Dirty mop water is pumped into a lift-off tank on top of a robot's station. The tank needs a hinged lid that seals against splashes and opens with one finger.

Datum: floor level at the station's front; x outward from its middle plane, toward the left seen from the front; y to the rear, z up, in mm.
- Tank rim: z = 332, outline x 0.4 to 129.7, y 0.8 to 224.2, wall 2.6. Outer corners have a radius of 27.2, inner ones about 4.
- Hinge axis: y = 227.8, z = 333. Lugs at x 30 to 35.85 and 89.15 to 95 hold 2 mm pins that point toward each other.
- The carrying handle rises to z = 349, with a magnet in its top at (65, 102).
- A foam ring 5 wide and 3 thick seals inside the mouth, z 329 to 332. The lid carries it.
- Air must escape as the tank fills.
- Top no higher than z = 390. 100,000 a year.

The handle decides the height: it stands 17 mm above the rim, so the lid is a shallow hood rather than a plate. Its top is at z = 357, with a 2.6 mm wall, which leaves about 5 mm above the handle. In that space hangs a cup with a magnet. It stops 0.1 mm above the handle's own magnet, and the pair forms a catch with no moving part.

ABS is moulded in one piece with two hinge knuckles between the tank's lugs. Their 2.2 mm holes turn freely on the pins and need two slides in the mould.

A rim 2 mm high rests on the tank and leaves a gap under the lid's edge. At the inner front corner the rim is left out over 14 × 14 mm, but the gap there is still only 2 mm high: a nail gets under, a fingertip doesn't. So a lip 20 mm wide and 2.6 mm thick stands out 10 mm from the lower front edge beside that corner. The space beneath it is free, and one finger pushes it up from below. Inside, a rib that tapers from about 1.75 mm at the roof to 1.2 mm at its tip reaches down to z = 328.5 and presses the foam ring outward against the mouth. A 2 mm hole near the rear lets the air out.

The model, in build123d:

```python
"""Waste tank lid. It is drawn at the brief's x and then mirrored: in the result x points to the right seen from the front, so the lid lies at negative x."""

from functools import cache
from build123d import *

DRAFT = 1
DEEP_DRAFT = 0.6
MAGNET_D, MAGNET_H = 6, 2
DOCK_W = 261
DOCK_CORNER = 28
DOCK_D = 225
TANK_TOP = 332
TANK_LID_Z = 334
DOCK_TOP = 357
FINGER_SLOT = 14
LIP_W, LIP_REACH = 20, 10
HANDLE_Y = 102
HINGE_Y = 227.8
HINGE_Z = 333
HINGE_X = (36, 89)
KNUCKLE = 6
VENT = (65, 205)
HANDLE_TOP = 349


def rect(x0, x1, y0, y1, r=0):
    with BuildSketch() as sketch:
        with Locations(((x0 + x1) / 2, (y0 + y1) / 2)):
            if r:
                RectangleRounded(abs(x1 - x0), abs(y1 - y0), r)
            else:
                Rectangle(abs(x1 - x0), abs(y1 - y0))
    return sketch.sketch


def discs(d, *points):
    with BuildSketch() as sketch:
        with Locations(*(points or [(0, 0)])):
            Circle(d / 2)
    return sketch.sketch


def outline(points, r=0):
    """A polygon, rounded by one radius or by one for each corner."""
    with BuildSketch() as sketch:
        Polygon(*points, align=None)
        for point, radius in zip(points, r if isinstance(r, tuple) else [r] * len(points)):
            if radius:
                fillet(sketch.vertices().sort_by_distance((*point, 0))[0], radius)
    return sketch.sketch


def prism(sketches, start, end, draft=DRAFT, along="z"):
    """Solids from start to end, which narrow toward the end by the draft."""
    plane, way = {"z": (Plane.XY, 1), "y": (Plane.XZ, -1), "x": (Plane.YZ, 1)}[along]
    solids = []
    for face in [f for sketch in (sketches if isinstance(sketches, list) else [sketches]) for f in sketch.faces()]:
        solid = Solid.extrude(face, (0, 0, way * (end - start)))
        if draft:
            sides = [f for f in solid.faces() if abs(f.normal_at().Z) < 0.5]
            solid = solid.draft(sides, Plane((0, 0, 0), z_dir=(0, 0, way * (end - start))), draft)
        solids.append(solid.moved(plane.offset(way * start).location))
    return solids


def pad(*sizes, **words):
    add(prism(*sizes, **words))


def pocket(*sizes, **words):
    add(prism(*sizes, **words), mode=Mode.SUBTRACT)


def cut(solids):
    add(solids, mode=Mode.SUBTRACT)


def bore(d, points, start, end, along="z"):
    return prism(discs(d, *points), start, end, 0, along)


def handed(part, side, plane=Plane.YZ):
    if side > 0:
        return part
    with BuildPart() as other:
        add(part)
        mirror(about=plane, mode=Mode.REPLACE)
    return other.part


TANK_WALL = 2.6
GASKET_Z = TANK_TOP - 3
HANDLE = (DOCK_W / 4 - 0.2, HANDLE_Y)


def tank_plan(inset=0, least=1.2):
    x0, x1, y0, y1, big, small = 0.4 + inset, DOCK_W / 2 - 0.8 - inset, 0.8 + inset, DOCK_D - 0.8 - inset, DOCK_CORNER - 0.8 - inset, max(4 - inset, least)
    return outline([(x0, y0), (x1, y0), (x1, y1), (x0, y1)], (small, big, big, small))


def hinge_pin_holes(d):
    """One from each side of the tank."""
    return [bore(d, [(HINGE_Y, HINGE_Z)], x - KNUCKLE - 1, x + KNUCKLE + 1, "x") for x in HINGE_X]


def tank_lid_body(wall=0):
    plan = prism(tank_plan(wall), TANK_LID_Z, DOCK_TOP - wall)[0]
    return plan.fillet(1 if wall else 2.5, plan.edges().group_by(Axis.Z)[-1])


@cache
def tank_lid():
    with BuildPart() as part:
        add(tank_lid_body())
        # Lip that a finger pushes up from below; its inner end is cut away with the lid's inside
        pad(rect(5, 5 + LIP_W, 0.8 - LIP_REACH, 12, 4), TANK_LID_Z, TANK_LID_Z + TANK_WALL)
        # Knuckles
        knuckle = outline([(HINGE_Y - 2.9, HINGE_Z - 2.9), (HINGE_Y + 2.9, HINGE_Z - 2.9), (HINGE_Y + 2.9, TANK_LID_Z), (DOCK_D - 2, TANK_LID_Z + 18), (DOCK_D - 2, TANK_LID_Z), (HINGE_Y - 2.9, TANK_LID_Z)], (2.8, 2.8, 0, 0, 0, 0))
        for x, s in zip(HINGE_X, (1, -1)):
            pad(knuckle, x + s * 0.15, x + s * KNUCKLE, 0, "x")
        cut(tank_lid_body(TANK_WALL))
        # Rim that rests on the tank, with a slot for a nail at its inner front corner
        pad(tank_plan(1.2) - tank_plan(TANK_WALL) - rect(0, FINGER_SLOT, 0, FINGER_SLOT), TANK_LID_Z, TANK_TOP, 0)
        # The rib that carries the gasket into the tank's mouth, the cup of the catch's magnet, and a vent
        pad(tank_plan(6), DOCK_TOP - 1, GASKET_Z - 0.5, DEEP_DRAFT)
        pocket(tank_plan(7.5), GASKET_Z - 0.5, DOCK_TOP - TANK_WALL, DEEP_DRAFT)
        pad(discs(MAGNET_D + 2.8, HANDLE), DOCK_TOP - TANK_WALL, HANDLE_TOP + 0.1)
        cut(bore(MAGNET_D + 0.1, [HANDLE], HANDLE_TOP, HANDLE_TOP + 0.1 + MAGNET_H) + prism(discs(MAGNET_D - 0.8, HANDLE), HANDLE_TOP, DOCK_TOP - TANK_WALL))
        cut([p for hole in hinge_pin_holes(2.2) for p in hole] + bore(2, [VENT], DOCK_TOP, DOCK_TOP - TANK_WALL))
    return part.part


result = handed(tank_lid(), -1)
```
